The back of a wrist joint on a collaborative arm needs a cap that people may bump into. It covers a drive board, keeps out dust and splashes (IP54) and comes off for service. Two per arm, 1,600 a year. Heights are from the tops of the pillars that carry it.

- Pillars: three, tapped M3, on a 44 mm circle, at 60°, 180° and 300° from the side where the limb branches off.
- Housing rim: a plane 27.6 mm below on the axis, rising at 25° toward the branch. Its outside is 39.5 mm from the axis at the high side, 41.8 at the flanks and 43 at the low side. The cast wall is 4 mm and strays by 0.4.
- Gasket on the rim: foam, 2 mm thick, to be squeezed by 0.65.
- Leads rise 3 mm above the pillars, but no more than 1 mm within 5 mm of the axis.
- Drive board: 68 mm across and 1.6 mm thick, centred on the axis, with its upper face 20 mm below. It has 0.1 mm of play on its studs.
- A 52 mm film disc will be stuck on the middle of the top.

Knocks from people call for a tough, rounded shell, so I mould it in ABS with a 2.5 mm wall and carry on the housing's curve to a blended top edge.

Three M3 screws on the pillars place the cap and squeeze the gasket. Their heads sink into wells in a shallow dish, below the disc. The floor under each head is 2 mm.

Twelve ribs stiffen the skirt and run on as tabs that reach 3 mm past the housing's rim. They lead the cap into the housing and stop it from shifting under a blow. They must not place it as well, so they stand 0.7 mm off the wall. That covers the casting's 0.4 mm and the 0.2 mm of play at the screws.

Two ribs are shallower than the rest. At full depth, those at 75° on either side of the branch would pass the drive board's edge with only 0.1 mm to spare, while cap and board have 0.3 mm of play between them, so they could press on the board. The inner faces of these two ribs therefore stand 0.5 mm further back, which leaves a gap of 0.6 mm.

The mould is fed at the middle of the dish. A pocket there, 0.8 mm deep, takes what is left of the gate after milling, so the disc lies flat over it. Under the pocket the cap's inside comes down to 2.6 mm above the pillars, which still clears the leads near the axis by 1.6 mm.

CAD program (build123d, mm):

```python
"""Small cap.

z = 0 is the housing's mouth, so the pillars' tops are at z = 114.6; x points to the branch.
Of the joint's inner sizes, the cap needs only those that lead to this height.
With keys=True the functions make another cap, with a key panel and its bezel, which isn't built here.
"""

import functools
import math
from dataclasses import dataclass
from build123d import *

RATIO = 101  # 100 : 1 gear, flexspline held, rigid ring driven
GEAR_EFFICIENCY = 0.7
CLEARANCE = {2.5: 2.9, 3: 3.4, 4: 4.5, 6: 6.6}
WALL = 4
SEAM_GAP = 1.5
SOCKET_WALL, NECK_WALL, NECK_L = 7, 2.8, 4.5  # a socket runs on into the housing's mouth, two diameters past its screws
GLAND_WALL, SLIDER_L = 1.8, 2  # the mouth's counterbore holds the sliding ring and the foam that presses it on
PIN_D = 3
RIM_SLANT, GASKET, GASKET_SQUEEZE = 25, 2, 0.65  # closed-cell foam
CAP_WALL, CAP_EDGE, DISH_BLEND = 2.5, 4, 4
CAP_RIBS, RIB_T, TAB_W, TAB_L = 12, 1.4, 2.5, 3  # ribs that run on into the housing as tabs
TAB_PLAY = 0.7  # the cored wall strays by 0.4, and the cap by 0.2 on its screws
BOARD_RIBS, RIB_SETBACK = (75, 285), 0.5  # at full depth these two would pass the drive board's edge by only 0.1
DISH_D = 61
DISH_FLOOR_D = 52.6
DISH_DEPTH = 2.5
WELL_D, WELL_WALL, WELL_FLOOR, DRAFT = 6.2, 1.6, 2, 1
GATE_POCKET, GATE_SINK = 6, 0.8  # the gate's vestige lies sunk under the cap's disc, or under the key panel
SPLINE_Z = 1
FLEX_FLANGE = 3
BALL_SECTION = 6
BALL_W = 7
SEAL_STOP = 1.5
BALL_RELIEF = 0.5
SNAP_RINGS = {25: (1.2, 1.75, 0.4), 30: (1.5, 2.3, 0.5)}  # WR rings by shaft: thickness, radial width, depth of the groove
SNAP_PLAY, SNAP_LAND = 0.1, 3  # the land ahead of a groove, in depths of the groove
WAVE_T = 1.5
CORD = 1
BELL_SCREW = 30
GRIP = 6
HUB_FLAT = 0.8
POST_R = 22
POST_ANGLES = (60, 180, 300)
POST_L = 20
SPACER = 4
CODE_H = 4.5
CODE_CLEAR = 1
CODE_GAP = 0.5
READER_H = 7
BELL_TOP_D = 61
BELL_T = 4
BELL_LIP = 1.5
TAIL_W = 4
TAIL_LIP = 0.8
TAIL_FLOAT = 0.6
BOARD_T = 1.6
COLLAR_D, COLLAR_H, COLLAR_EDGE, COLLAR_DISH, WINDOW_D = 67, 8, 3, 1, 34
DIMPLE_D, DIMPLE_R = 6, 30.5
PANEL_D = 40
PANEL_T = 2
PANEL_SEAT = 0.6
RELIEF_R, RELIEF_W, RELIEF_L, RELIEF_DEPTH = 20.4, 1.8, 5, 0.3  # room under the bezel for the panel's gate, whichever way round it lies


@dataclass(eq=False)
class JointSize:
    """One size of servo joint. z runs from the housing's mouth to its cap, x toward its branch."""
    name: str
    seam: float  # diameter at the turning seam
    barrel: float
    crown: float  # diameter at the cap's top
    length: float
    branch_z: float
    rim_z: float
    band: float
    seam_screws: tuple  # thread, count
    gear: int  # frame size: pitch circle in tenths of an inch
    gear_d: float
    gear_screws: tuple  # count, length
    spline: tuple  # rigid ring: diameter, width, bolt circle, screws
    main_w: float  # crossed roller bearing
    plate_t: float
    shaft: float
    tube: float
    bundle: float  # the sleeved bus inside it
    motor: tuple  # diameter, stack, end winding, stator bore, rotor bore
    motor_rating: tuple  # N m, A
    brake: tuple  # diameter, length, N m, bolt circle
    torque: tuple  # the gear's limits: average load and repeated peak, N m
    grams: dict

    def __post_init__(self):
        self.socket_d, self.socket_l, self.bore = self.seam - 2 * SOCKET_WALL, self.band + 2, self.seam - 7
        self.neck_d, self.gland_d, self.gland_l = self.socket_d + 2 * NECK_WALL, self.seam - 2 * GLAND_WALL, SLIDER_L + GASKET - GASKET_SQUEEZE
        self.pitch_d, self.gear_pcd = round(self.gear * 2.54, 1), self.gear_d - 6
        self.spline_d, self.spline_w, self.spline_pcd, self.spline_n = self.spline
        self.stator_d, self.stack, self.winding, self.gap_d, self.rotor_bore = self.motor
        self.cartridge_d, self.ball_d = self.gear_pcd - 6, self.shaft + 2 * BALL_SECTION
        self.rated = min(self.torque[0], math.floor(self.motor_rating[0] * RATIO * GEAR_EFFICIENCY))  # what gear and motor both bear without end
        self.brake_pcd = self.brake[3]
        self.nose_d, self.cam_bore = self.shaft - 3, self.shaft - 2  # each seal's track lies below the seat behind it
        self.track_d, self.front_d = self.shaft + 1, self.shaft + 5  # the rear track's end is the wave generator's shoulder
        self.snap_t, self.snap_w, self.snap_depth = SNAP_RINGS[self.front_d]
        self.groove_d = self.front_d - 2 * self.snap_depth
        self.hub_bore, self.motor_code_bore = self.shaft - 1, self.shaft - 3
        self.hub_flats = self.hub_bore - 2 * HUB_FLAT
        self.output_code_bore, self.tail_d, self.tube_bore = self.tube - 1, self.tube - 2, self.tube - 4
        self.cords = round((self.pitch_d + self.spline_pcd - 3.5) / 2) - CORD, self.spline_d + 5  # bores of the front and rear O-ring
        self.bell_d, self.bell_top_d = self.cartridge_d + 2 * BELL_LIP, max(BELL_TOP_D, self.brake_pcd + 8)
        self.flange_z = -SEAM_GAP - self.socket_l
        self.seam_z = -SEAM_GAP - self.band / 2
        self.neck_z = NECK_L - SEAM_GAP
        self.notch = self.neck_z - self.seam_z + PIN_D / 2 + 0.5
        self.main_z = SPLINE_Z + self.spline_w
        self.flex_z = self.main_z + self.main_w
        self.plate_z = self.flex_z + FLEX_FLANGE
        self.cartridge_z = self.plate_z + self.plate_t
        self.ledge_z = self.cartridge_z + self.plate_t
        self.front_ball_z = self.plate_z + 1
        self.groove_z = self.front_ball_z - self.snap_t - SNAP_PLAY
        self.journal_z = self.groove_z - SNAP_LAND * self.snap_depth
        self.seal_z = self.journal_z - BALL_RELIEF - SEAL_STOP
        self.stack_z = self.plate_z + 13
        self.lead_z = self.stack_z + self.stack + 2
        self.wall_z = self.stack_z + self.stack + self.winding + 1.5
        self.rear_ball_z = self.wall_z - 1
        self.brake_z = self.rear_ball_z + BALL_W + WAVE_T + 1
        self.back_z = self.brake_z + self.brake[1]
        self.motor_code_z = self.back_z + CODE_CLEAR
        self.output_code_z = self.motor_code_z + CODE_H + CODE_CLEAR
        self.reader_z = self.motor_code_z + CODE_H + CODE_GAP
        self.roof_z = self.reader_z + READER_H
        self.tail_ball_z = self.roof_z + TAIL_LIP + TAIL_FLOAT
        self.tail_z = self.tail_ball_z + TAIL_W
        self.bell_z = self.roof_z + BELL_T
        self.bell_screw_z = self.brake_z + BELL_SCREW - GRIP
        self.board_z = self.bell_z + SPACER
        self.post_z = self.board_z + BOARD_T


SMALL = JointSize("Small", seam=80, barrel=87, crown=70, length=123, branch_z=58, rim_z=87, band=8, seam_screws=(3, 8),
                  gear=14, gear_d=70, gear_screws=(8, 30), spline=(50, 7, 44, 8), main_w=14, plate_t=3, shaft=20, tube=14, bundle=5.4,
                  motor=(50, 8, 4, 35, 26), motor_rating=(0.25, 3.4), brake=(52, 12, 0.3, 44), torque=(14, 36),
                  grams=dict(flexspline=50, ring=48, generator=30, outer=180, inner=88, stack=40, windings=43, rotor=33, brake=115, disc=24, snap=1.3, codes=(23, 14)))
PANEL_Z = SMALL.length + COLLAR_H - COLLAR_DISH - PANEL_SEAT
UP = (Align.CENTER, Align.CENTER, Align.MIN)
DOWN = (Align.CENTER, Align.CENTER, Align.MAX)
SECTION = Plane(origin=(0, 0, 0), x_dir=(-1, 0, 0), z_dir=(0, 1, 0))  # radius across, z up
CUT = Mode.SUBTRACT


def tan(angle):
    return math.tan(math.radians(angle))


def polar(r, angle, z=0):
    return (r * math.cos(math.radians(angle)), r * math.sin(math.radians(angle)), z)


def spaced(count, phase=0):
    return [(k + phase) * 360 / count for k in range(count)]


def belly(mouth, barrel, crown, length, inset=0, drop=0):
    """Control points of a barrel's side, from its mouth to its top."""
    r = barrel / 2 - inset
    return [(mouth / 2 - inset, 0), (r + 0.6, 4), (r, 0.3 * length), (r, 0.5 * length), (r + 0.6, 0.8 * length), (crown / 2 - inset, length - drop)]


def barrel_section(side, top=(), edge=0):
    """Half section of a barrel; top lists the points from its edge in to the axis."""
    with BuildSketch(SECTION) as sketch:
        with BuildLine():
            Bezier(*side)
            Polyline(side[-1], *(top or [(0, side[-1][1])]), (0, 0), side[0])
        make_face()
        if edge:
            fillet(sketch.vertices().sort_by_distance((*side[-1], 0))[0], edge)
    return sketch.sketch


def side_of(s, inset=0, drop=0):
    return belly(s.seam, s.barrel, s.crown, s.length, inset, drop)


def rim_plane(s):
    return Plane(origin=(0, 0, s.rim_z), x_dir=(1, 0, tan(RIM_SLANT)), z_dir=(-tan(RIM_SLANT), 0, 1))


def cap_top(s, keys):
    """A cap's top from its edge to the axis, outside and inside."""
    z, floor = s.length, DISH_FLOOR_D / 2
    if keys:
        top, r = z + COLLAR_H, COLLAR_D / 2
        low = top - COLLAR_DISH
        return ([(r, z), (r - 0.3, top), (floor + 3, top), (floor, low), (PANEL_D / 2 + 0.15, low), (PANEL_D / 2 + 0.15, PANEL_Z), (0, PANEL_Z)],
                [(r - CAP_WALL, z - 1), (r - CAP_WALL - 0.3, low - CAP_WALL - 1), (r - CAP_WALL - 1.3, low - CAP_WALL), (0, low - CAP_WALL)])
    low = z - DISH_DEPTH
    dish = [(floor, low), (GATE_POCKET / 2 + 3 * GATE_SINK, low), (GATE_POCKET / 2, low - GATE_SINK), (0, low - GATE_SINK)]
    return [(DISH_D / 2, z), *dish], [(DISH_D / 2 - 0.5, z - CAP_WALL), *[(r, level - CAP_WALL) for r, level in dish]]


def cap_body(s, keys=False):
    """The outside of a cap, less its screw wells, before the slanted cut."""
    seat = s.post_z + POST_L + WELL_FLOOR
    with BuildPart() as body:
        revolve(barrel_section(side_of(s), cap_top(s, keys)[0], 1 if keys else CAP_EDGE), Axis.Z)
        if keys:
            fillet(body.edges().filter_by(GeomType.CIRCLE).group_by(Axis.Z)[-1].sort_by(SortBy.RADIUS)[-1], COLLAR_EDGE)
        else:
            fillet(body.edges().filter_by(GeomType.CIRCLE).group_by(Axis.Z)[-1].sort_by(SortBy.RADIUS)[0], DISH_BLEND)
        with Locations(*[polar(POST_R, a, seat) for a in POST_ANGLES]):
            Cone(WELL_D / 2, WELL_D / 2 + 30 * tan(DRAFT), 30, align=UP, mode=CUT)
            Cylinder(CLEARANCE[3] / 2, WELL_FLOOR, align=DOWN, mode=CUT)
        if keys:
            with Locations((0, 0, s.length + COLLAR_H - 2)):
                with PolarLocations(DIMPLE_R, 4, 45):
                    Cone(DIMPLE_D / 2 - 0.5, DIMPLE_D / 2, 3, align=UP, mode=CUT)
            with BuildSketch(Plane.XY.offset(PANEL_Z - RELIEF_DEPTH)):
                with PolarLocations(RELIEF_R, 4):
                    SlotOverall(RELIEF_L, RELIEF_W, rotation=90)
            extrude(amount=PANEL_T, mode=CUT)
    return body.part


def rim_point(s, inset, angle):
    """Radius and height at which the barrel, less inset, meets the slanted rim."""
    side, low, high = Edge.make_bezier(*side_of(s, inset)), 0, 1
    for _ in range(16):
        r, z, _ = side.position_at((low + high) / 2)
        low, high = ((low + high) / 2, high) if z < s.rim_z + polar(r, angle)[0] * tan(RIM_SLANT) else (low, (low + high) / 2)
    return r, z


@functools.cache
def cap_ribs(s):
    """Each rib, and the tab in which it ends inside the housing's rim. The tabs lead the cap in and stop it under a knock; its screws place it."""
    ribs = []
    for angle in spaced(CAP_RIBS, 0.5):
        wall, z = rim_point(s, WALL, angle)
        height = s.length - z + TAB_L
        back = RIB_SETBACK if angle in BOARD_RIBS else 0  # off the inner face only
        with BuildPart() as rib:
            for level, grow in ((0, 0), (height, height * tan(DRAFT))):
                with BuildSketch(Plane.XY.offset(level)):
                    with Locations((back / 2, 0)):
                        Rectangle(2 * TAB_W - back + grow, RIB_T + grow)
            loft(ruled=True)
        with BuildPart() as tab:
            with BuildSketch(Plane.XZ):
                Polygon((-2 * TAB_W, 0), (-0.8, 0), (-0.02, TAB_L - 1), (0.04, 2 * TAB_L), (-2 * TAB_W, 2 * TAB_L), align=None)
            extrude(amount=RIB_T, both=True)
            add(rib.part, mode=Mode.INTERSECT)
        at = Rot(0, 0, angle) * Pos(wall - TAB_PLAY, 0, z - TAB_L)
        ribs.append((at * rib.part, at * tab.part))
    return ribs


def cap_room(s, keys=False):
    boss = WELL_D / 2 + WELL_WALL
    with BuildPart() as room:
        revolve(barrel_section(side_of(s, CAP_WALL, CAP_WALL), cap_top(s, keys)[1], 0 if keys else 1.5), Axis.Z)
        with Locations(*[polar(POST_R, a, s.post_z + POST_L) for a in POST_ANGLES]):
            Cone(boss, boss + 30 * tan(DRAFT), 30, align=UP, mode=CUT)
        add([rib for rib, _ in cap_ribs(s)], mode=CUT)
        if keys:
            with Locations((0, 0, PANEL_Z)):
                Cone(WINDOW_D / 2 + 0.1, WINDOW_D / 2, 3, align=DOWN)
                with Locations(((WINDOW_D - GATE_POCKET) / 2 + GATE_SINK, 0)):
                    Cone(GATE_POCKET / 2 + 0.1, GATE_POCKET / 2, 3, align=DOWN)
    return room.part


s = SMALL
keys = False

with BuildPart() as part:
    add(cap_body(s, keys))
    add(cap_room(s, keys), mode=CUT)
    split(bisect_by=rim_plane(s).offset(GASKET - GASKET_SQUEEZE))
    add([tab for _, tab in cap_ribs(s)])

result = part.part
```
